In its hanger, a hand-held instrument charges at 5 V and 1 A through one pin on each side of its head; 20,000 pins a year. Measured from the instrument's centre plane, the circuit board's edge lies at 19.1 mm, the housing wall runs from 20.6 to 22.2 mm with a 3.1 mm hole, and the hanger touches a 3 mm round pin that ends at 26.2 mm. The pin's axis runs 0.8 mm behind the back of the 1 mm board, parallel to it, and a solder pad lies on that back. Knocks on the pin's end must not reach the solder, and the surface must stay conductive through ethanol wiping.

A round pin with steps is turned from bar in one chucking, and C360 brass cuts cleanly and solders well. Gold over nickel keeps the contact surface from tarnishing.

The pin is 3 mm across with a 1 mm radius on its end, so it slides into the hanger without catching.

A collar, 4.4 mm across and 1 mm thick, sits between the board's edge and the housing wall. It reaches 2.2 mm from the axis and so covers the board's full thickness. A knock goes from collar to board edge. Outward, the collar can't pass the 3.1 mm hole.

Behind it a tail, 1.6 mm across and 3.1 mm long, lies flat on the solder pad, because its radius equals the 0.8 mm offset.

CAD program (CadQuery, mm):

```python
"""Contact.

Z runs outward along the pin's axis. z = 0 is the collar's outer face, 20.1 mm from the
instrument's centre plane; TAIL and CONTACT_OUT are measured from there.
"""

import cadquery as cq

CONTACT_D = 3
CONTACT_OUT = 6.1
CONTACT_R = 1
COLLAR, TAIL_D, TAIL = (4.4, 1), 1.6, 4.1


def profile(*points):
    """Half a section through a round piece, from (diameter, z)."""
    return cq.Workplane("XZ").polyline([(d / 2, z) for d, z in points]).close()


contact = (
    profile((0, -TAIL), (TAIL_D, -TAIL), (TAIL_D, -COLLAR[1]), (COLLAR[0], -COLLAR[1]), (COLLAR[0], 0),
            (CONTACT_D, 0), (CONTACT_D, CONTACT_OUT), (0, CONTACT_OUT))
    .revolve(360, (0, 0, 0), (0, 1, 0))
    .faces(">Z").edges("%CIRCLE").fillet(CONTACT_R)
)

result = contact
```
